A roller-screw nut sits in a cylindrical carrier and must be held down from above. Count heights from the nut's upper face, which offers a ring from 72 to 78 mm across.

The carrier's bore is 80 up to 2 mm, has a relief to 6, then an M84 x 1.5 thread up to its end at 19. That end lands on a rubber stop, so your piece must stay below it. The 39 mm screw turns in the middle.

Grease arrives in the relief at 202.5° and must get down to a shallow duct in the carrier's bore at 180°. If the drive runs into the rear stop, the nut pulls up with 66 kN. Fitters must be able to undo the piece; it can only be reached from its end. We build 300 a year.

A threaded ring uses the whole circumference and is quick to turn from C45. Thread and clamping face come from one chucking, so the face presses squarely on the nut.

The nose is 78 mm across and 8 mm long. In the 80 mm bore it leaves a 1 mm gap all round, through which grease reaches the duct. It bears on the nut from 72 to 77 mm: 66,000 / 585 = 113 MPa. About 8 mm of full thread holds. At the carrier's crests, 82.4 mm across, the ring's thread fills three quarters of the cylinder: 66,000 / (π × 82.4 × 8 × 0.75) = 42 MPa in shear.

The ring is 18 mm long and ends 1 mm below the carrier. A 58 mm bore clears the screw amply. Four 5 mm holes on a 70 mm circle take a pin spanner from the open end. Nothing in the ring's shape stops it from working loose under repeated strokes and freeing the nut, so its thread gets low-strength thread lock, which a four-pin spanner can still break: at about 4 MPa it holds π × 84 × 8 × 4 × 42 mm = 350 N m, or 2.5 kN on each pin. Medium strength would at least double that and could snap the pins. Both threads are degreased first, and the relief gets its grease only once the thread lock has cured.

The model, in FreeCAD:

```python
"""Nut clamp ring."""

import FreeCAD as App
import Part
from FreeCAD import Vector
import math

EDGE = 0.5  # lead-in chamfer
NUT_L = 100
CARRIER_L = 170
NUT_SEAT = 51
CLAMP_THREAD = 84  # x 1.5; fitted with low-strength thread lock, which a pin spanner can break
CLAMP_NOSE_D = 78
CLAMP_NOSE_L = 8
CLAMP_BORE = 58
CLAMP_L = CARRIER_L - NUT_SEAT - NUT_L - 1
PIN_HOLE = 5
PIN_DEPTH = 6
PIN_CIRCLE = 70


def corners(outside, inside):
    """The (radius, z) corners of a turned piece. Both lists rise in z and hold (diameter, z) or (diameter, z, chamfer)."""
    ring = [(c[0] / 2, *c[1:]) for c in [*outside, *inside[::-1]]]
    points = []
    for before, here, after in zip(ring[-1:] + ring, ring, ring[1:] + ring[:1]):
        if len(here) == 2:
            points.append(here)
            continue
        for other in (before, after):
            part = here[2] / math.dist(here[:2], other[:2])
            points.append((here[0] + (other[0] - here[0]) * part, here[1] + (other[1] - here[1]) * part))
    return points


def section(outside, inside):
    """Half the section of a turned piece, to be revolved about Z."""
    points = [Vector(r, 0, z) for r, z in corners(outside, inside)]
    return Part.Face(Part.makePolygon(points + points[:1]))


def step(d, z0, z1, lower=0, upper=0):
    """A length of one diameter, with a chamfer at either end."""
    return [(d, z0, lower) if lower else (d, z0), (d, z1, upper) if upper else (d, z1)]


def point_of(d):
    """The length of a twist drill's point."""
    return d / 2 / math.tan(math.radians(59))


def drilled(d, depth):
    """What a twist drill takes out, down from z = 0."""
    point = Part.makeCone(0, d / 2, point_of(d), Vector(0, 0, -depth - point_of(d)))
    return Part.makeCylinder(d / 2, depth, Vector(0, 0, -depth)).fuse(point)


def polar(r, angle, z=0):
    return Vector(r * math.cos(math.radians(angle)), r * math.sin(math.radians(angle)), z)


def circle_of(d, count, start=0):
    return [polar(d / 2, start + 360 * k / count) for k in range(count)]


CLAMP_RING = (
    [*step(CLAMP_NOSE_D, 0, CLAMP_NOSE_L, lower=EDGE), *step(CLAMP_THREAD, CLAMP_NOSE_L, CLAMP_L, 1, 1)],
    step(CLAMP_BORE, 0, CLAMP_L, EDGE, EDGE))
PIN_PLACES = circle_of(PIN_CIRCLE, 4, 45)

ring = section(*CLAMP_RING).revolve(Vector(0, 0, 0), Vector(0, 0, 1), 360)
for place in PIN_PLACES:
    ring = ring.cut(drilled(PIN_HOLE, PIN_DEPTH).translated(place + Vector(0, 0, CLAMP_L)))

result = ring
Part.show(result)
```
